Job: keep a ball bearing from sliding out of its housing. The bearing, 70 × 110 × 20 mm, is a push fit in an aluminium wall, and its face is flush with the floor of a round recess. Take that floor as datum. The recess is 148 mm in diameter and 2 mm deep, and has six M5 threads on a 128 mm circle.

A gear turns close by on the same shaft. Its 86 mm hub runs right up to the bearing, and its flat face is 8 mm from the datum. Neither may touch anything fixed, screw heads included; ours are 2.75 mm high.

The gears are straight-cut, so the only push along the shaft is its own weight when the arm points up or down, about 400 N with acceleration. The space is greased. We make 60 machines a year.

400 N over six screws is under 70 N each, so the space in front of the gear decides the thickness. A 3 mm plate plus a 2.75 mm screw head comes to 5.75 mm and leaves 2.25 mm to the gear's face.

That makes it a flat ring, laser-cut from S235. The outside is 144 mm, 2 mm clear of the recess wall all round; the screws place it, so the recess need not fit closely.

The hole is 102 mm. It covers the bearing's 110 mm outer ring by 4 mm all round and leaves 8 mm to the turning hub.

Six 5.5 mm holes take the M5 screws, with about 5 mm of metal outside them. The cut edge is good enough, since nothing runs or seals on it.

The model, in CadQuery:

```python
"""Bearing retainer."""

import cadquery as cq

CLEAR = {3: 3.4, 4: 4.5, 5: 5.5, 6: 6.6, 8: 9, 10: 11, 12: 13.5, 16: 17.5, 20: 22}  # ISO 273
RETAINER_D = 144
RETAINER_T = 3
RETAINER_SCREW_R = 64

result = (
    cq.Workplane("XY")
    .circle(RETAINER_D / 2)
    .circle(102 / 2)
    .extrude(RETAINER_T)
    .faces(">Z")
    .workplane(origin=(0, 0, RETAINER_T))
    .polarArray(RETAINER_SCREW_R, 0, 360, 6)
    .hole(CLEAR[5])
)
```
